A toy forklift's carriage climbs its mast on this part, which must also guide it. Datum: the mast's front face, its middle line and its foot.

- Mast: four stacked blocks, 120 mm in all, 15 mm wide. A groove runs down the front, with a 4 mm bore centred 2.1 mm deep and a 3 mm mouth. The part is slid in from the top by hand, and must then stay put.
- Carriage gear: PA6, 12 teeth, module 0.75, 20 degree pressure angle, 4.5 mm wide, its axis 9.05 mm ahead of the face.
- Carriage guide: a channel 13.3 mm wide, its front wall 5.45 mm ahead of the face. Behind, lips reach in to 5.1 mm from the middle line, their front faces 1.35 mm ahead of the mast.
- The lips must stop 2 mm above the foot. Below them the carriage runs on past the foot, its back 2.9 mm ahead of the face.
- Two 1.5 mm steel coupling pins stand in the top, 6.6 mm apart and 2.3 mm ahead of the face.
- Force: 5 N driving, 16 N at the stop.
- 10,000 a year, greased.

The part is gear, rail and stop in one, and it runs against PA6, so it is moulded in acetal.

The rail is 13 mm wide and 3.8 mm thick, with 0.15 mm of play in the channel on every side. It stands on a neck 9.8 mm wide, which leaves room behind its edges for the lips. The teeth are 8.8 mm wide and closed at both ends by the rail's edges, which stiffens them.

A tongue on the back fills the mast's groove. If it gripped along all 120 mm, nobody could push it in. It slides with 0.1 mm of play, and grips by 0.08 mm at eight pads, each 2 mm long. At about 12 N a pad, all eight take 96 N, which is a hard push for a hand and needs testing. If it is too hard, every second pad can go: the other four take 48 N, and when creep has halved their grip they still hold 24 N, more than the 16 N at the stop.

At the bottom a foot 16 mm wide and 2 mm high catches the lips. It stands out 2.7 mm from the mast, which leaves 0.2 mm to the carriage's back. That is too little: the play in the channel takes 0.15 mm, and a carriage that tips forward can use up the rest and catch on the foot. The foot must be cut back to 2.2 mm. The lips land on about 10 mm² in all, so 16 N gives 1.6 MPa; on the shorter foot it is 9 mm² and 1.8 MPa. The pins' holes are 1.47 mm across and 4.8 mm deep, a press fit.

CAD program (CadQuery, mm):

```python
"""Rack. x = 0 is the mast's middle line, z runs up from its foot, and its front face lies at y = -7.5."""

from math import ceil, pi, radians, tan
import cadquery as cq

GRID, HALF = 15, 7.5
BORE = 4
SINK = 2.1
STUD_HIGH = 3
STUD_NECK = 2.8
GRIP, TIGHT = 0.08, 0.03  # interference of plastic push fits, and of small pins and sockets in plastic
TONGUE_PLAY, TONGUE_PAD, TONGUE_RAMP = 0.1, 2, 1  # a long tongue slides with play, and grips at short pads with ramps
EDGE = 0.3
MAST_BLOCKS = 4
MAST_TOP = 2 * GRID * MAST_BLOCKS
RACK_TIP, RACK_BACK, RACK_HALF, RACK_NECK, RACK_TEETH_HALF = -12.8, -9, 6.5, 4.9, 4.4
RACK_PIN_D = 1.5
RACK_PIN_IN = 4.8
RACK_PIN_X = 3.3
RACK_PIN_Y = -9.8
RACK_FOOT_HALF, RACK_FOOT_FRONT, RACK_FOOT_HIGH = 8, -10.2, 2  # the lift's bottom stop
RACK_MODULE = 0.75
PRESSURE = 20
BACKLASH = 0.12
RACK_LINE, RACK_PITCH = RACK_TIP + RACK_MODULE, pi * RACK_MODULE


def cuboid(x0, x1, y0, y1, z0, z1):
    """A box by its faces."""
    return cq.Workplane("XY").box(x1 - x0, y1 - y0, z1 - z0, centered=False).translate((x0, y0, z0))


def padded_rib(start, end, high):
    """A tongue, toward +y, with one pad in each grid square; a pad takes about 12 N to slide."""
    slide, grip, pads = (BORE - TONGUE_PLAY) / 2, (BORE + GRIP) / 2, ceil((end - start) / GRID)
    pad = [(slide, -TONGUE_PAD / 2 - TONGUE_RAMP), (grip, -TONGUE_PAD / 2), (grip, TONGUE_PAD / 2), (slide, TONGUE_PAD / 2 + TONGUE_RAMP)]
    profile = [
        (0, start), (slide - EDGE, start), (slide, start + TONGUE_RAMP),
        *[(radius, start + (end - start) * (k + 0.5) / pads + z) for k in range(pads) for radius, z in pad],
        (slide, end - TONGUE_RAMP), (slide - EDGE, end), (0, end),
    ]
    return (
        cq.Workplane("YZ", origin=(0, SINK, 0))
        .polyline(profile).close()
        .revolve(360, (0, 0, 0), (0, 1, 0))
        .union(cuboid(-STUD_NECK / 2, STUD_NECK / 2, 0, SINK, start, end))
        .intersect(cuboid(-BORE, BORE, 0, high, start, end))
    )


RACK_GAPS = [MAST_TOP - RACK_PITCH * (k + 0.8) for k in range(50)]

root = RACK_LINE + 1.25 * RACK_MODULE


def gap(y):
    return (RACK_PITCH / 2 + BACKLASH * RACK_MODULE) / 2 + (RACK_LINE - y) * tan(radians(PRESSURE))


rack = (
    cuboid(-RACK_HALF, RACK_HALF, RACK_TIP, RACK_BACK, 0, MAST_TOP)
    .union(cuboid(-RACK_NECK, RACK_NECK, RACK_BACK, -HALF, 0, MAST_TOP))
    .union(cuboid(-RACK_FOOT_HALF, RACK_FOOT_HALF, RACK_FOOT_FRONT, -HALF, 0, RACK_FOOT_HIGH))  # the carriage's lips land on it
)

teeth = cq.Workplane("YZ", origin=(-RACK_TEETH_HALF, 0, 0))
for z in RACK_GAPS:
    teeth = teeth.polyline([
        (RACK_TIP, z - gap(RACK_TIP)), (root, z - gap(root)), (root, z + gap(root)), (RACK_TIP, z + gap(RACK_TIP)),
    ]).close()
rack = rack.cut(teeth.extrude(2 * RACK_TEETH_HALF))

serration = cq.Workplane("XZ", origin=(0, RACK_TIP, 0))  # the edges are serrated at the teeth's pitch
for z in RACK_GAPS:
    for side in (-1, 1):
        serration = serration.polyline([
            (side * RACK_HALF, z - 0.9), (side * (RACK_HALF - 0.8), z - 0.3),
            (side * (RACK_HALF - 0.8), z + 0.3), (side * RACK_HALF, z + 0.9),
        ]).close()
rack = rack.cut(serration.extrude(-2.4))

rack = rack.union(padded_rib(0, MAST_TOP, STUD_HIGH).translate((0, -HALF, 0)))

pins = (
    cq.Workplane("XY", origin=(0, 0, MAST_TOP))
    .pushPoints([(x, RACK_PIN_Y) for x in (-RACK_PIN_X, RACK_PIN_X)])
    .circle((RACK_PIN_D - TIGHT) / 2)
    .extrude(-RACK_PIN_IN)
)
rack = rack.cut(pins)

result = rack
```
